Setting back focus by hand needs a wheel that a fitter can turn with two fingertips while watching the picture. It runs on the lens mount's M30 x 0.75 thread and bears on the camera's front face; a spring of 60 N holds it there. Turning it moves the mount 0.5 mm each way.

From the front face, the lens flange stands at 5 mm, or 4.5 mm at its closest. The camera's face is 62 mm wide and 52 mm high. Four screw heads, 5.5 mm across, stand on it at x ±25, y ±20 mm from the optical axis. The wheel is used at installation and then left alone, in a dry room, and must not throw light toward the lens. 2,000 a year.

Fingers can only reach the rim above and below the case, so the diameter matters most. At 57 mm the wheel stands 2.5 mm proud of the 52 mm height. The screw heads begin 29.3 mm from the axis, so it passes them by 0.8 mm; there is little more to gain.

It is 4 mm thick, which leaves 0.5 mm to the lens flange at its closest. A raised land, 38 mm across and 0.5 mm high, is all that touches the camera. That keeps the friction near the axis: 60 x 0.2 x 0.017 = 0.2 N m, or about 7 N at the rim, plus about as much again for the thread. The full adjustment takes two thirds of a turn each way.

Land and thread are turned in one holding from 6061 tube, so the wheel runs square. Black anodising stops reflections.

A smooth rim is a poor grip for two fingertips that must give about 15 N, so the rim has a straight knurl of 0.8 mm pitch. It is rolled on a 56.6 mm blank, so that it ends at 57 mm and still passes the screw heads.

CAD program (FreeCAD, mm):

```python
"""Back focus wheel."""

import FreeCAD as App
import Part
from FreeCAD import Vector

EDGE = 0.3  # lead-in on turned corners


def stepped(start, *steps, edge=EDGE, bore=False):
    """The (r, z) line of a turned face that rises from start through steps (diameter, end), with its outer corners chamfered."""
    side, line = -1 if bore else 1, []
    for k, (d, end) in enumerate(steps):
        r = d / 2
        proud = [not 0 <= n < len(steps) or side * (r - steps[n][0] / 2) > edge for n in (k - 1, k + 1)]
        line += [(r - side * edge, start), (r, start + edge)] if proud[0] else [(r, start)]
        line += [(r, end - edge), (r - side * edge, end)] if proud[1] else [(r, end)]
        start = end
    return line


MOUNT_THREAD = 30
THUMB_WHEEL_D, THUMB_WHEEL_T, THUMB_WHEEL_LAND = 57, 4, (38, 0.5)  # it stands 2.5 above the case
KNURL_GROOVES, KNURL_DEPTH = 222, 0.38  # straight, 0.8 pitch, rolled on a 56.6 blank; its tips end at the wheel's diameter
THUMB_WHEEL_OUTSIDE = stepped(0, THUMB_WHEEL_LAND, (THUMB_WHEEL_D, THUMB_WHEEL_T), edge=0.2)
THUMB_WHEEL_INSIDE = stepped(0, (MOUNT_THREAD, THUMB_WHEEL_T), edge=0.2, bore=True)


def section(outside, inside):
    """The half section of a turned piece, to revolve about Z."""
    points = [Vector(r, 0, z) for r, z in outside + inside[::-1]]
    return Part.Face(Part.makePolygon(points + points[:1]))


wheel = section(THUMB_WHEEL_OUTSIDE, THUMB_WHEEL_INSIDE).revolve(Vector(0, 0, 0), Vector(0, 0, 1), 360)

# the knurl's grooves, 90 degrees wide
r = THUMB_WHEEL_D / 2
corners = [
    Vector(r - KNURL_DEPTH, 0, 0),
    Vector(r, -KNURL_DEPTH, 0),
    Vector(r + KNURL_DEPTH, 0, 0),
    Vector(r, KNURL_DEPTH, 0),
]
groove = Part.Face(Part.makePolygon(corners + corners[:1])).extrude(Vector(0, 0, 2 * THUMB_WHEEL_T))
grooves = [groove.rotated(Vector(0, 0, 0), Vector(0, 0, 1), i * 360 / KNURL_GROOVES) for i in range(KNURL_GROOVES)]

result = wheel.cut(grooves)
Part.show(result)
```
